In a toy robot's gearbox this part turns at 68 rpm on a fixed 2 mm steel pin and splits the motor's power between the wheels and a program drive. Along the pin from the part's inner end, idlers of module 0.8 lie at 0 to 3.6 mm, one with 22 teeth at 13.05 mm from the pin and one with 10 teeth at 8.43 mm; a driving pinion of module 0.5 with 10 teeth turns 11.66 mm away, reaches to 6.1 mm and must be geared down 3.6 times; and a separate pinion sits against the part at 7.8 mm with a 4.2 mm square key, 2.8 mm long, that points back into it. The driving pinion and the 10-tooth idler have profiles shifted by 0.3 module; the 22-tooth idler's is not shifted. The wheels take up to 0.054 N m and the program drive 0.040 N m, in 100,000 robots a year.

Three connections on one pin, with under 8 mm of length, call for a single piece. It is moulded in acetal, which runs on steel without oil.

The 3.6 reduction gives 36 teeth of module 0.5, 2.3 mm wide. Both outputs together load them with 0.094 / 0.009 = 10 N, about 25 MPa at the tooth root. Beside them a 10-tooth pinion of module 0.8 drives the idlers. It is 3.8 mm long, so the large gear clears their 3.6 mm faces by 0.2 mm. Its profile is shifted by 0.3 module to reduce undercut.

On the other side an 8.4 mm hub takes the key in a 4.11 mm square socket, 3 mm deep. The 0.09 mm of interference holds the key, and 1.3 mm of wall remains at the socket's corners. The socket needs more depth than the hub has, so it runs on into the gear's disc. The bore is 2.1 mm, with a lead-in.

The part in CadQuery (millimetres):

```python
"""Output gear. Its own pinion drives the idlers to the wheels, and the keyed pinion in its hub drives the program.

Z = 0 is the large gear's inner face, 3.8 mm from the part's inner end; Z points toward the hub.
"""

import math
import cadquery as cq

PLAY = 0.2  # room beyond the key's end
PRESS = 0.09
LEAD_IN = 0.3


def polar(r, angle):
    return r * math.cos(math.radians(angle)), r * math.sin(math.radians(angle))


FINE, COARSE = 0.5, 0.8  # modules
PRESSURE_ANGLE = 20
PINION = 10
WHEEL = 36
PINION_SHIFT = 0.3
THINNING = 0.08
SHAFT_BORE = 2.1
HUB_D = 8.4
KEY_AF = 4.2
KEY_L = 2.8


def shift_of(teeth):
    return PINION_SHIFT * (teeth == PINION)


def involute(angle):
    return math.tan(angle) - angle


SECOND_X = -1
TUMBLER_X = 3.4
OUTPUT_X = 7.2
OUTER_X = 11.2
COMPOUND_L = 10.5


def mouth(d, level, way):
    """The lead-in of a bore that runs that way from that level."""
    end = level + 2 * way * LEAD_IN
    return (
        cq.Workplane("XZ")
        .polyline([(0, level), (d / 2 + LEAD_IN, level), (d / 2 - LEAD_IN, end), (0, end)])
        .close()
        .revolve(360, (0, 0), (0, 1))
    )


def teeth(count, module, level):
    """A spur gear's outline with a tooth on X; each flank is an arc through three points of its involute."""
    pitch, shift, angle = module * count / 2, shift_of(count), math.radians(PRESSURE_ANGLE)
    base, tip, root = pitch * math.cos(angle), pitch + module * (1 + shift), pitch - module * (1.25 - shift)
    foot = base if base > root + 0.1 else root

    def at(r, side, k):
        half = (math.pi / 2 + 2 * shift * math.tan(angle) - THINNING) / count
        half += involute(angle) - involute(math.acos(base / max(r, base)))
        return polar(r, 360 * k / count + side * math.degrees(half))

    sketch = cq.Workplane("XY", origin=(0, 0, level)).moveTo(*at(root, -1, 0))
    for k in range(count):
        if k > 0:
            sketch = sketch.lineTo(*at(root, -1, k))
        if foot > root:
            sketch = sketch.lineTo(*at(foot, -1, k))
        sketch = (
            sketch.threePointArc(at((foot + tip) / 2, -1, k), at(tip, -1, k))
            .lineTo(*at(tip, 1, k))
            .threePointArc(at((foot + tip) / 2, 1, k), at(foot, 1, k))
        )
        if foot > root:
            sketch = sketch.lineTo(*at(root, 1, k))
    return sketch.close()


def toothed(count, module, a, b):
    return teeth(count, module, a).extrude(b - a)


pinion, hub = TUMBLER_X - OUTPUT_X, OUTER_X - OUTPUT_X

key_seat = (
    cq.Workplane("XY", origin=(0, 0, hub))
    .rect(KEY_AF - PRESS, KEY_AF - PRESS)
    .extrude(-(KEY_L + PLAY))
)
shaft_bore = cq.Workplane("XY", origin=(0, 0, pinion)).circle(SHAFT_BORE / 2).extrude(hub - pinion)

result = (
    toothed(WHEEL, FINE, 0, SECOND_X + COMPOUND_L - OUTPUT_X)
    .union(toothed(PINION, COARSE, pinion, 0))
    .union(cq.Workplane("XY", origin=(0, 0, 1.5)).circle(HUB_D / 2).extrude(hub - 1.5))
    .cut(key_seat)
    .cut(mouth(KEY_AF, hub, -1))
    .cut(shaft_bore)
    .cut(mouth(SHAFT_BORE, pinion, 1))
)
```
